The hand knob of a water pressure reducing valve sets the pressure, shows it and locks it. Datum: the small end of the conical seat in the housing below.

- Seat: 25° a side, 13.4 mm diameter at 0, 15.6 mm at 2.4 mm. Pulled into it, the knob must hold still.
- Housing top: 38.2 mm across, at −0.6 mm.
- Spindle: 7 mm square up to 12.9 mm, with an M4 thread in its end for a 12 mm long screw, head 12 mm across and 2.4 mm high.
- Scale ring round the hub: axis 1.2 mm off the knob's, 52 teeth of module 0.6, 2.5 mm high. Its body is 29.5 mm across and 17.2 mm high, its marks lie above 13.2 mm, and whole bars are 58° apart.

Turning takes 1 N·m by a bare, perhaps wet hand. Indoors, 5 to 40 °C. Make it for 100,000 a year.

Turning and locking both go through the central hub. Its 7.3 mm square socket slips over the spindle, and its end is a cone that matches the seat. When the screw is tightened, the cone wedges in the housing and friction holds the setting. The ceiling leaves 0.5 mm over the scale ring, so only the cone seats.

The ring's offset and 52 teeth call for 56 inner teeth: 52 + 2 × 1.2 / 0.6. The window is a 64° notch in the top edge, wider than the 58° between whole bars, so one of them is always in view. The window spans 64 / 58 = 1.1 bar, and a bare sill would leave nothing to read the scale against. So a pointer stands in the middle of the sill: a triangle 2.4 mm wide, 2.2 mm long and 1 mm high, its tip toward the scale.

At 38.3 mm the knob is flush with the housing, and 1 N·m needs about 26 N from each side of the grip. Fine ribs, 120 of them, help a wet hand. The screw's head sits in a recess below the top.

ABS is injection moulded, with ribs, teeth and window all open along the pull.

CAD program (FreeCAD, mm):

```python
"""Knob. z = 0 is the datum, at KNOB_BASE; the levels below are heights above the valve's pipe axis."""

import FreeCAD as App
import Part
from FreeCAD import Vector
from math import asin, atan, cos, degrees, pi, radians, sin, tan

DRAFT = 0.6
TOWER_R = 19.1
KNOB_BASE, KNOB_TOP, KNOB_ROOF, KNOB_RIBS = 89.6, 110, 107.3, 120
HUB_R, CONE_H, CONE_ANGLE = 7.8, 2.4, 25  # the knob's hub ends in a cone that locks it in the housing
HUB_CONE = [(HUB_R - CONE_H * tan(radians(CONE_ANGLE)), 0), (HUB_R, CONE_H)]
SILL, WINDOW_R, WINDOW_ANGLE, RECESS_R, SCREW_SEAT = 103, 15, 64, 6.2, 106.6
MODULE = 0.6
KNOB_TEETH = 56
GEAR_H = 3
SPINDLE_TOP = 102.5
FLATS = 7


def polar(r, angle):
    return r * cos(radians(angle)), r * sin(radians(angle))


def turned(points):
    """An outline through (r, z) corners revolved about z."""
    outline = Part.makePolygon([Vector(r, 0, z) for r, z in points], True)
    return Part.Face(outline).revolve(Vector(0, 0, 0), Vector(0, 0, 1), 360)


def tapered(bottom, top):
    """A flat-sided solid between two outlines with matching corners."""
    sides = [[bottom[k - 1], bottom[k], top[k], top[k - 1]] for k in range(len(bottom))]
    faces = [Part.Face(Part.makePolygon(corners, True)) for corners in [bottom, top] + sides]
    return Part.Solid(Part.Shell(faces))


def ribbed(r, count, height, edge):
    """A drum with fine grip ribs, drafted upward, its top edge broken."""
    sections = []
    for z, inset, depth in ((0, 0, 0.28), (height - edge, 0, 0.28), (height, edge, 0.03)):
        crest = r - inset - z * tan(radians(DRAFT))
        points = [
            Vector(*polar(crest - cut, 360 * (k + at) / count), z)
            for k in range(count)
            for at, cut in ((0, 0), (0.5, depth))
        ]
        sections.append(Part.makePolygon(points, True))
    return Part.makeLoft(sections, True, True)


def gear(count, outward, inward, widen, height):
    """A drafted wheel of stub teeth with 30 degree flanks; one points to -y."""
    r = MODULE * count / 2
    half = lambda h: ((pi * MODULE / 2 + widen) / 2 - h * tan(radians(30))) / r * 180 / pi
    sections = []
    for z, inset in ((0, 0), (height, 0.07)):
        points = [
            Vector(*polar(r + h - inset, 360 * k / count - 90 + side * half(h)), z)
            for k in range(count)
            for h, side in ((-inward, -1), (outward, -1), (outward, 1), (-inward, 1))
        ]
        sections.append(Part.makePolygon(points, True))
    return Part.makeLoft(sections, True, True)


KNOB_BORE = MODULE * KNOB_TEETH / 2 - 0.5


def knob_window():
    """The notch in the knob's top edge, facing -y."""
    sill = SILL - KNOB_BASE
    height = KNOB_TOP - SILL + 1
    sections = []
    for z, widen in ((0, 0), (height, height * tan(radians(3)))):
        r = WINDOW_R + 0.2 - widen
        half = lambda at: WINDOW_ANGLE / 2 + degrees(asin(widen / at))
        corners = [
            Vector(*polar(at, -90 + side * half(at)), sill + z)
            for at, side in ((r, -1), (30, -1), (30, 1), (r, 1))
        ]
        arc = Part.Arc(corners[3], Vector(0, -r, sill + z), corners[0]).toShape()
        sections.append(Part.Wire(Part.makePolygon(corners).Edges + [arc]))

    # left standing on the sill, its tip toward the scale
    slant = atan(1.2 / (TOWER_R - 0.6 - KNOB_BORE))
    outlines = []
    for z, inset in ((0, 0), (1, tan(radians(15)))):
        back = 0.6 - TOWER_R + inset
        tip = -KNOB_BORE - inset / sin(slant)
        x = (tip - back) * tan(slant)
        outlines.append([Vector(-x, back, sill + z), Vector(x, back, sill + z), Vector(0, tip, sill + z)])
    pointer = tapered(*outlines)
    return Part.makeLoft(sections, True, True).cut(pointer)


def knob_inside():
    """The room under the knob, with inner teeth that drive the scale ring and a socket for the spindle's square."""
    roof, socket = KNOB_ROOF - KNOB_BASE, SPINDLE_TOP + 1 - KNOB_BASE
    square = []
    for z in (0, socket):
        a = (FLATS + 0.3) / 2 - z * tan(radians(0.5))
        square.append([Vector(-a, -a, z), Vector(a, -a, z), Vector(a, a, z), Vector(-a, a, z)])
    return (
        gear(KNOB_TEETH, 0.7, 0.45, 0.08, GEAR_H)
        .fuse(turned([(0, GEAR_H), (KNOB_BORE - 0.05, GEAR_H), (KNOB_BORE - 0.25, roof), (0, roof)]))
        .cut(turned([(0, 0), *HUB_CONE, (HUB_R + 0.2, roof - 0.7), (HUB_R + 0.9, roof), (0, roof)]))
        .fuse(tapered(*square))
        .fuse(turned([(0, socket), (2.25, socket), (2.2, SCREW_SEAT - KNOB_BASE), (0, SCREW_SEAT - KNOB_BASE)]))
    )


top, seat = KNOB_TOP - KNOB_BASE, SCREW_SEAT - KNOB_BASE
result = (
    ribbed(TOWER_R + 0.05, KNOB_RIBS, top, 0.5)
    .cut(knob_inside())
    .cut(knob_window())
    .cut(turned([(0, seat), (RECESS_R, seat), (RECESS_R + 0.1, top + 1), (0, top + 1)]))
)
Part.show(result)
```
